- Soft stop that keeps wafers in their cassette slots while a spin dryer's rotor turns slowly and gravity can tip them out.
- Two in each rotor, 240 a year.
- It covers a steel rod of 10 mm diameter between the rotor's rear plate and front ring, 208 mm apart. The rod is pressed through it from the rear, and its axis is 107.7 mm from the wafers' centre line.
- Wafers: 25, of 200 mm diameter and 53 g. They slide in from the front, through a ring that clears their edges by 2 mm. The foremost stands 178 mm from the rear plate.
- Gap to a seated wafer: 0.6 to 1.9 mm.
- Speed: up to 2,000 rpm.
- It touches wafers, deionized water and nitrogen at 70 °C, so it may not scratch, shed particles or leach ions.

Wafer edges strike this piece at every slow turn, so it is PTFE: soft against silicon and inert in pure water. It is a plain tube, turned to length.

- **Outside, 13 mm:** the gap to a seated wafer is 107.7 − 100 − 6.5 = 1.2 mm, near the middle of the range.
- **Bore, 9.9 mm:** 0.1 under the rod, so the sleeve grips it cold and hot. At 70 °C the bore grows by 9.9 × 50 × 0.00013 = 0.064 mm and the steel rod by only 0.005, which leaves a grip of 0.04 mm. A bore of 9.95 mm would be 0.01 mm loose there, and the sleeve could turn. PTFE relaxes under a lasting stretch, so how long the hot grip lasts is still to be tested. The sleeve is warmed to 120 °C to take the rod: its bore is then 9.9 + 9.9 × 100 × 0.00013 = 10.03 mm, and the rod slides through without pushing the sleeve against its thin front end.
- **Length, 205 mm:** it covers the steel wherever a wafer could reach it, and has room to grow between plate and ring. At 70 °C it gains 205 × 50 × 0.00013 = 1.33 mm and the steel space 0.17, so 1.8 mm stays free. A sleeve of 208 mm would be squeezed by 1.2 mm, and its thin front end could bulge into the wafers' way. Warmed to 120 °C for the rod, it is 205 + 205 × 100 × 0.00013 = 207.7 mm long and still goes into the space. The 3 mm of rod left bare when cold is out of the wafers' reach: the gap there is at least 107.7 − 100 − 5 = 2.7 mm, and the ring allows only 2.
- **Front end:** the last 10 mm taper to 11 mm. The gap there is 2.2 mm, slightly more than the ring allows, so an entering wafer is led under the sleeve and doesn't butt against its end. The taper starts at least 205 − 10 − 178 = 17 mm in front of the foremost wafer, and all 25 face the full diameter.

The model, in CadQuery:

```python
"""Retainer sleeve."""

import cadquery as cq

SLEEVE_L = 205  # in a space of 208: room to grow at 70 C, and to go in at 120 C
SLEEVE_D = 13
SLEEVE_BORE = 9.9  # still grips the rod of 10 at 70 C
SLEEVE_NOSE_D, SLEEVE_NOSE_L = 11, 10  # a taper leads the first wafer under the sleeve

bore, outside = SLEEVE_BORE / 2, SLEEVE_D / 2

# a half section of (radius, z), revolved about z
result = (
    cq.Workplane("XZ")
    .polyline([
        (bore, 0),
        (outside, 0),
        (outside, SLEEVE_L - SLEEVE_NOSE_L),
        (SLEEVE_NOSE_D / 2, SLEEVE_L),
        (bore, SLEEVE_L),
    ])
    .close()
    .revolve(360, (0, 0, 0), (0, 1, 0))
)
```
